The upper run of a rubber track rides on carrier rollers. Each roller needs a support that stands on the track frame.

- It stands on the top of a 40 mm wide beam, whose long edges are rounded to 9 mm, so that only the middle 22 mm is flat; heights count from there.
- The roller's axle screws into a round boss, 36 mm in diameter with a 44 mm head. The boss reaches 38 mm into the support at a height of 115, and its head lies on the outboard side.
- The support may not stand out beyond the beam's sides: the hull is on one side and the roller turns on the other.
- The track's inner face runs at a height of 170.
- Load: up to 1.3 kN, mostly downward, at the roller's middle, 110 mm outboard of the beam's middle.
- Mud, water and hosing; any hollow must be closable with a standard plug.
- Needed: 200 a year.

The load hangs to one side, so the post is bent more than it is pressed: 1.3 kN × 110 mm = 143 N m. A closed tube resists that well and needs only a saw cut and one drilling.

Rectangular S235 tube, 60 × 40 × 4 mm, matches the beam's 40 mm width and stays flush on both sides. Below the boss the bending stress is about 18 MPa. Even at the open 36 mm hole, before the boss is welded in, it would be about 41 MPa. The two 60 mm walls stand over the beam's rounded edges, with a gap that opens from 1.5 mm at their inner faces to 9 mm at their outer faces. The weld must fill this gap, and is ground flush with the beam's sides.

The 60 mm side leaves 8 mm beside the boss's 44 mm head, which is room for the weld. The hole goes through both walls, so that the boss is held at two places and takes the axle's tilt as a pair of forces.

The post is 145 mm long. That leaves 8 mm above the boss's head and 25 mm to the track, enough for a tube plug in the open top.

CAD program (FreeCAD, mm):

```python
"""Roller post, drawn lying down: x runs up the post from the beam's top, and z points outboard.

ROLLER_Z, IDLER_Z, POST_TOP and BEAM_TOP are heights above the ground.
"""

import FreeCAD as App
import Part
from FreeCAD import Vector

TREAD_T = 40
IDLER_D = 190
ROLLER_Z = 300
IDLER_Z = TREAD_T + IDLER_D / 2
BEAM_H = 100
BEAM_W = 40
POST_W, POST_T, POST_R, POST_TOP = 60, 4, 8, 330
BOSS_D = 36
BEAM_TOP = IDLER_Z + BEAM_H / 2


def rounded_bar(length, width, height, radius):
    bar = Part.makeBox(length, width, height, Vector(0, -width / 2, -height / 2))
    long_edges = [e for e in bar.Edges if abs(e.CenterOfMass.x - length / 2) < 1e-3]
    return bar.makeFillet(radius, long_edges)


def tube(length, width, height, wall, radius):
    outer = rounded_bar(length, width, height, radius)
    inner = rounded_bar(length, width - 2 * wall, height - 2 * wall, radius - wall)
    return outer.cut(inner)


post = tube(POST_TOP - BEAM_TOP, POST_W, BEAM_W, POST_T, POST_R)
hole = Part.makeCylinder(BOSS_D / 2, BEAM_W + 2, Vector(ROLLER_Z - BEAM_TOP, 0, -BEAM_W / 2 - 1))
post = post.cut(hole)

result = post
Part.show(result)
```
